- A vacuum valve's carriage rolls down a soft stainless track. This piece carries one wheel where the valve shuts and the load comes on.
- Datum: centre of the tread, level with the track.
- Seat: notch 66 mm long and 4 mm deep, with 3 mm corner radii. The track's free edge is 10 mm to one side of the datum, a wall 11 mm to the other.
- Fixing: two M4 threads, 22 mm either side of the datum along the track.
- Wheel: hardened, 28 mm diameter, tread from 0.2 to 12.2 mm inside the free edge. It stops over the datum, loaded through the last 14 mm.
- Load: 5.8 kN.
- Each corner's height must be set singly to the finished body, and the piece must be renewable.
- Vacuum, 150 °C, no oil.
- 240 a year.

Contact pressure settles the material. A 28 mm wheel on 11.7 mm of flat gives 0.418 × √(5,800 × 196,000 / (11.7 × 14)) = 1,100 MPa. That would dent soft stainless, so the shoe is 17-4PH, milled, hardened and ground.

It is a plain block, 60 × 20 × 4.5 mm. The 60 mm length leaves 3 mm at each end for the notch's round corners. The flat back can be ground until this corner stands at its own measured distance. At 4 mm, the notch's depth, the tread is already level with the track, so grinding a 4 mm blank could only lower it, and a corner that must stand higher could not be set. The blank therefore has an extra 0.5 mm at the back, to be ground to fit: left whole, it raises the tread 0.5 mm above the track.

Two countersinks of 9.4 mm take flat M4 heads about 0.2 mm below the tread. Their inner edges are 17.3 mm from the middle, so the wheel, loaded only over its last 14 mm, never presses hard on a hole. A 0.5 mm chamfer round the tread lets the wheel roll on without meeting a sharp edge.

The part in OpenSCAD (millimetres):

```openscad
// Track shoe. The back of each is ground to set its own corner's height in the finished body.

$fn = 96;

EDGE = 0.5;
SHOE_L = 60;
SHOE_W = 20;
SHOE_T = 4.5;  // blank: the notch's depth of 4 and 0.5 to grind off the back
SHOE_SCREWS = 44;
SHOE_SINK = 9.4;
CLEAR = 4.5;  // clearance hole, M4
eps = 0.01;

// Plate with its top at z = 0 and the top edges chamfered
module plate() {
    translate([0, 0, -SHOE_T])
        hull() {
            translate([-SHOE_L / 2, -SHOE_W / 2, 0])
                cube([SHOE_L, SHOE_W, SHOE_T - EDGE]);
            translate([-SHOE_L / 2 + EDGE, -SHOE_W / 2 + EDGE, 0])
                cube([SHOE_L - 2 * EDGE, SHOE_W - 2 * EDGE, SHOE_T]);
        }
}

// Through hole with a 90 degree countersink, down from z = 0
module countersunk_hole() {
    sink_depth = (SHOE_SINK - CLEAR) / 2;
    translate([0, 0, -SHOE_T - eps])
        cylinder(d = CLEAR, h = SHOE_T + 2 * eps);
    translate([0, 0, -sink_depth])
        cylinder(r1 = CLEAR / 2, r2 = SHOE_SINK / 2 + eps, h = sink_depth + eps);
}

difference() {
    plate();
    for (x = [-SHOE_SCREWS / 2, SHOE_SCREWS / 2])
        translate([x, 0, 0])
            countersunk_hole();
}
```
